Each tail fin steadies the vehicle and carries one thruster pod. Measure u aft along the tail cone, which slopes 21°, and v square off it; the origin lies 413 mm from the hull's axis.

A 15 mm web ends at v = 40. Two straps, 15 mm apart, reach on to v = 80, with M6 screws at v = 60 and u = 50, 175, 300, 425 and 550. The pod is 120 mm across, its axis at v = 195 and its nose, rounded 33 mm, at u = 305. Its clamp has M6 screws at u = 510 and v = 94, 113, 277 and 296. A trim tab needs M6 threads at (787, 449) and (750, 547). The 280 mm propeller starts at u = 888.

Stay within 800 mm of the hull's axis. The pod weighs about 18.5 kg in air, with its oil, and pushes up to 200 N. Weight in water this far aft must stay low. Seawater, 6000 m; eight a year.

The straps fix the thickness at 15 mm, so weight depends on outline and material. The outline covers about 0.197 m², or 3 litres. Phenolic laminate at about 1380 kg/m³ weighs 1 kg in water; aluminium would weigh 5 kg. Laminate also forms no corrosion couple with the metal straps and clamps. It is profiled from plate, drilled and painted.

The pod sits in a notch that opens aft. It is 121 mm wide, 0.5 mm clear on each side, and starts 2 mm ahead of the nose with the same 33 mm corners. The plate continues on both sides of it, so the clamp can hold to an inner and an outer arm.

Root and clamp holes are 6.6 mm, clear for M6; the two for the tab are 6 mm and threaded. The tip lies 690 mm from the hull's axis. The trailing edge stops about 65 mm ahead of the propeller. Leading edge and tip are rounded 6 mm on both sides for the flow.

CAD program (build123d, mm):

```python
"""Fin, drawn as the upper one from the hull's nose, on the axis: x to port, y aft, z up. The brief's u = v = 0 lies at y = 4740, z = 413."""

import math
from build123d import *

AXIS_Z = 690  # from the hull's axis to the fin's tip
HULL_R = 450
TAIL_KNEE = 4644
TAIL_ANGLE = 21
FRAME_X = 205
ROOT_Y, FIN_T, FIN_ROUND, ROOT_V = 4740, 15, 6, 40
FIN_KNEE_Y, FIN_NOTCH, FIN_END_Y = 5230, (5350, 473), 5665
ROOT_BOLTS = [(50 + 125 * k, v) for v in (20, 60) for k in range(5)]
TAB_HOLES = [(5636, 550), (5636, 655)]
POD_U, POD_V, POD_R, POD_ROUND = 305, 195, 60, 33
CLAMP_S = 205
CLAMP_BOLT = 82
CRADLE_BOLT = 101
TOP = (Align.CENTER, Align.CENTER, Align.MAX)


def outline(points, plane=Plane.XY):
    """A closed outline through (x, y) corners; a third number rounds that corner."""
    with BuildSketch(plane) as sketch:
        Polygon(*[p[:2] for p in points], align=None)
        for x, y, radius in (p for p in points if len(p) == 3):
            fillet(sketch.vertices().sort_by_distance((x, y, 0))[0], radius)
    return sketch.sketch


def drill(places, d, depth, above=0):
    """Holes that go down the -z of each place, and clear what lies above it."""
    if places:
        with Locations(*[place * Pos(0, 0, above) for place in places]):
            Cylinder(d / 2, depth + above, align=TOP, mode=Mode.SUBTRACT)


def cone_r(y):
    return HULL_R - (y - TAIL_KNEE) * math.tan(math.radians(TAIL_ANGLE))


def on_cone(u, v):
    """The (y, radius) of a point of the fin's layout."""
    c, s = math.cos(math.radians(TAIL_ANGLE)), math.sin(math.radians(TAIL_ANGLE))
    return ROOT_Y + u * c + v * s, cone_r(ROOT_Y) - u * s + v * c


def off_cone(y, v):
    """The (y, radius) of the point at y that stands v off the cone."""
    return y, cone_r(y) + v / math.cos(math.radians(TAIL_ANGLE))


def on_side(points, side=-1, x=FRAME_X):
    return [Pos(side * x, y, z) * Rot(0, side * 90, 0) for y, z in points]


inboard, outboard = POD_V - POD_R - 0.5, POD_V + POD_R + 0.5
with BuildPart() as fin:
    cradle = [off_cone(FIN_NOTCH[0], inboard), (*on_cone(POD_U - 2, inboard), POD_ROUND), (*on_cone(POD_U - 2, outboard), POD_ROUND), off_cone(FIN_NOTCH[0], outboard)]
    trailing = [(*FIN_NOTCH, 7), (5535, FIN_NOTCH[1], 40), (FIN_END_Y, 520, 20), (FIN_END_Y, AXIS_Z)]
    extrude(outline([on_cone(-45, ROOT_V), off_cone(FIN_NOTCH[0], ROOT_V), *cradle, *trailing, (FIN_KNEE_Y, AXIS_Z, 120), on_cone(-45, ROOT_V + 12)], Plane.YZ), amount=FIN_T / 2, both=True)
    leading = [e for e in fin.edges() if abs(e.center().X) > 1 and (e.center().Z > AXIS_Z - 20 or e.length > 400 and e.center().Z > 500)]
    fillet(leading, FIN_ROUND)
    drill(on_side([on_cone(u, v) for u, v in ROOT_BOLTS if v > ROOT_V], 1, FIN_T / 2), 6.6, FIN_T)
    drill(on_side([on_cone(POD_U + CLAMP_S, POD_V + s * bolt) for s in (-1, 1) for bolt in (CLAMP_BOLT, CRADLE_BOLT)], 1, FIN_T / 2), 6.6, FIN_T)
    drill(on_side(TAB_HOLES, 1, FIN_T / 2), 6, FIN_T)

result = fin.part
```
